The upper half of a small connector's shell closes over a card and stops a pull tab. With x toward the tip from the cage face and z up from the belly, it meets the lower half at z 5.3. That half has a bridge across its nose from x 44, 11.9 wide inside, underside at z 7.45; at the rear it can be held from below at x -5, y ±4.9, with nothing showing on top. Inside the cage the plug is 13.55 wide and 8.55 high; behind the cage face the lid may rise to z 10 and reach x -11. The card's top is at z 3.25; the card is 11.2 wide from x 14 to 34.5 and 9.2 wide from there to x 44.3. From x 37.1 the host's connector needs the space up to z 6.2. The tab has two nylon rails, 1.1 wide, at y ±5.45, top at z 8.4, with claws up to z 9.25 whose backs are at x -7.8. They slide back 2.5 mm and must stop there against 30 N. The cable ends in a brass crimp sleeve, 6 in diameter about z 4.7, which the two halves clamp from x -11 to -3.8; ahead of that it needs room to flare to its flange, which begins at x -2.8, 8.6 wide and 6.4 high, and the wires run on to the card. A sheet-steel gasket, 0.05 thick, clasps both halves from x 0.15 to 8.1 and needs a recess 0.1 deep. Volume: 400,000 a year.

I cast it in zinc and plate it with nickel, since pockets, ribs and screw holes then come from one tool.

At the nose a tongue reaches 1.6 mm under the bridge. Its top is at z 7.25; the 0.2 of play lets the seam seat the halves despite casting scatter. At the rear two M1.6 thread-forming screws come up from below into cored holes of 1.45, 3.5 deep, which leave 1.2 of metal above them.

Each rail runs in a slot, and its claw in a higher pocket. The pocket's rear wall ends the stroke. Claw and wall overlap by 0.7, so 30 N presses on the nylon with 30 / (2 x 0.7 x 1.1) = 19 MPa.

Two ribs come down to 0.05 above the card's edges and keep it in its seat. Ahead of them a cross wall, 1.9 thick, closes the nose down to 0.2 above the card.

The part in FreeCAD (millimetres):

```python
"""SFP lid."""

import math

import FreeCAD as App
import Part
from FreeCAD import Vector

DRAFT, CORE_DRAFT, EDGE_R, POCKET_R = 0.6, 2, 0.45, 0.4
FIT, RUN = 0.05, 0.15  # play a side, of seats and of slides
CARD_Z = 2.25
CARD_T = 1
CARD_TOP = CARD_Z + CARD_T
CARD_ROOF = CARD_TOP + FIT
STROKE = 2.5
BRASS_T, BRASS_R, SEAT_SQUEEZE, SEAT_RELIEF = 0.4, 0.8, 0.08, 0.25  # the shells are drawn shut on the cable's brass sleeve
S_W = 13.55
S_H = 8.55
S_L = 47.5
S_BAY_X = 37.1
S_BAY_W = 11.9
S_TONGUE_W = 9.2
S_REAR = -11
S_TOP = 10
S_SEAM = 5.3
S_AXIS = 4.7
S_NECK = 8.2
S_RECESS = 0.1
S_BRIDGE_X = 44
S_BRIDGE_Z, S_BAY_ROOF, S_HOOK_L, S_HOOK_PLAY = 7.45, 6.2, 1.6, 0.2  # the lid's tongue has play under the bridge, so that the seam alone seats the shells
S_ROOM_W, S_ROOF, S_WALL_X = 9.8, 7.6, 35.2
S_CARD_REAR, S_CARD_STEP, S_CARD_W = 14, 34.5, 11.2
SCREWS = [(-5, -4.9), (-5, 4.9)]
SCREW_PILOT = 1.45
PILOT_DEPTH = 3.5
CHANNEL_W = 6.4
WINDOW_W = 9.8
RAIL_W = 1.1
RAIL_TOP = 8.4
CLAW_L = 1.1
CLAW_TOP = 9.25
CLAW_STOP = -10.3
RAIL_Y, CLAW_X = (WINDOW_W + RAIL_W) / 2, CLAW_STOP + STROKE
CRIMP_BORE = 5.2
CRIMP_X = -2.8
FLANGE_D = 8.6
FLANGE_FLATS = 6.4
CRIMP_D = CRIMP_BORE + 2 * BRASS_T


def wedge(length, width, height, dx, dy):
    """A block on the origin that narrows towards its top, by dx and dy a side."""
    a, b = length / 2, width / 2
    body = Part.makeWedge(-a, 0, -b, dy - b, dx - a, a, height, b, b - dy, a - dx)
    return body.rotated(Vector(0, 0, 0), Vector(1, 0, 0), 90)


def block(x0, x1, width, z0, z1, draft=0, y=0, corner=0, edge=0):
    """A block that rises from z0 to z1 and narrows by its draft; corner rounds it in plan, edge along its far face (all round, with a corner)."""
    length, height = x1 - x0, abs(z1 - z0)
    inset = height * math.tan(math.radians(draft))
    if corner:
        a, b = length / 2 - corner, width / 2 - corner
        cones = []
        for i, (cx, cy) in enumerate([(a, b), (-a, b), (-a, -b), (a, -b)]):
            cone = Part.makeCone(corner, corner - inset, height, Vector(0, 0, 0), Vector(0, 0, 1), 90)
            cones.append(cone.rotated(Vector(0, 0, 0), Vector(0, 0, 1), 90 * i).translated(Vector(cx, cy, 0)))
        body = wedge(2 * a, width, height, 0, inset)
        body = body.multiFuse([wedge(length, 2 * b, height, inset, 0)] + cones).removeSplitter()
    else:
        body = wedge(length, width, height, inset, inset)
    if edge:
        rim = [e for e in body.Edges if e.CenterOfMass.z > height - 1e-3]
        if not corner:
            rim = [e for e in rim if e.BoundBox.YLength < 1e-3]
        body = body.makeFillet(edge, rim)
    if z1 < z0:
        body = body.rotated(Vector(0, 0, 0), Vector(1, 0, 0), 180)
    return body.translated(Vector((x0 + x1) / 2, y, z0))


def pocket(x0, x1, width, z0, z1):
    """A cored room of a die casting."""
    return block(x0, x1, width, z0, z1, CORE_DRAFT, corner=POCKET_R + 0.4, edge=POCKET_R)


def clamp_seat(x0, x1, d, z):
    """An oval seat: it flattens a brass sleeve of diameter d, and leaves it room to spread, so that the seam shuts."""
    oval = Part.Ellipse(
        Vector(x0, (d + SEAT_RELIEF) / 2, z),
        Vector(x0, 0, z + (d - SEAT_SQUEEZE) / 2),
        Vector(x0, 0, z),
    )
    return Part.Face(Part.Wire([oval.toShape()])).extrude(Vector(x1 - x0, 0, 0))


def sfp_outside():
    """The solid outside of the lid, with the neck that the gasket clasps."""
    return (
        block(S_REAR, 0, S_W, S_SEAM, S_TOP, DRAFT, edge=EDGE_R)
        .fuse(block(-1, S_NECK + 1, S_W - 2 * S_RECESS, S_SEAM, S_H - S_RECESS, DRAFT, edge=EDGE_R))
        .fuse(block(S_NECK, S_BRIDGE_X - FIT, S_W, S_SEAM, S_H, DRAFT, edge=EDGE_R))
        .removeSplitter()
    )


def sfp_rooms():
    """What the lid leaves free: card room, wire passage, and the seat of the crimp sleeve."""
    flat = S_AXIS + FLANGE_FLATS / 2 + FIT
    return [
        pocket(S_NECK + 1, S_WALL_X, S_ROOM_W, S_SEAM, S_ROOF),
        pocket(CRIMP_X, S_NECK + 3, CHANNEL_W - 0.2, S_SEAM, S_ROOF - 0.1),
        pocket(CRIMP_X - BRASS_R - 0.2, -1, CRIMP_D + 1, S_SEAM, flat),
        block(CRIMP_X - RUN, CRIMP_X + 1.1, FLANGE_D + 0.4, S_SEAM, flat, CORE_DRAFT, corner=POCKET_R),
        clamp_seat(S_REAR - 1, CRIMP_X, CRIMP_D, S_AXIS),
    ]


part = sfp_outside()
for room in sfp_rooms():
    part = part.cut(room)
part = part.cut(block(S_BAY_X, S_L, S_BAY_W, S_SEAM, S_BAY_ROOF))
part = part.fuse(block(S_BRIDGE_X - 1, S_BRIDGE_X + S_HOOK_L, S_BAY_W - 2 * RUN, S_BAY_ROOF, S_BRIDGE_Z - S_HOOK_PLAY))

for side in (-1, 1):
    # A rib keeps the card in its rebate; the tab's claw runs in a pocket, whose rear wall ends the stroke
    part = (
        part
        .fuse(block(S_CARD_REAR + 1, S_CARD_STEP - 1, (S_CARD_W - S_ROOM_W) / 2, S_SEAM, CARD_ROOF, y=side * (S_CARD_W + S_ROOM_W) / 4))
        .cut(block(CLAW_STOP - FIT, CLAW_X + CLAW_L + RUN, RAIL_W + 2 * RUN, S_SEAM, CLAW_TOP + 2 * FIT, DRAFT, side * RAIL_Y))
        .cut(block(S_REAR - 1, CLAW_X, RAIL_W + 2 * RUN, S_SEAM, RAIL_TOP + RUN, DRAFT, side * RAIL_Y))
    )

# A wall shuts the nose above the card
part = part.fuse(block(S_WALL_X, S_BAY_X, S_TONGUE_W, S_SEAM, CARD_ROOF + RUN, CORE_DRAFT))

for x, y in SCREWS:
    part = part.cut(Part.makeCylinder(SCREW_PILOT / 2, PILOT_DEPTH, Vector(x, y, S_SEAM)))

result = part.removeSplitter()
Part.show(result)
```
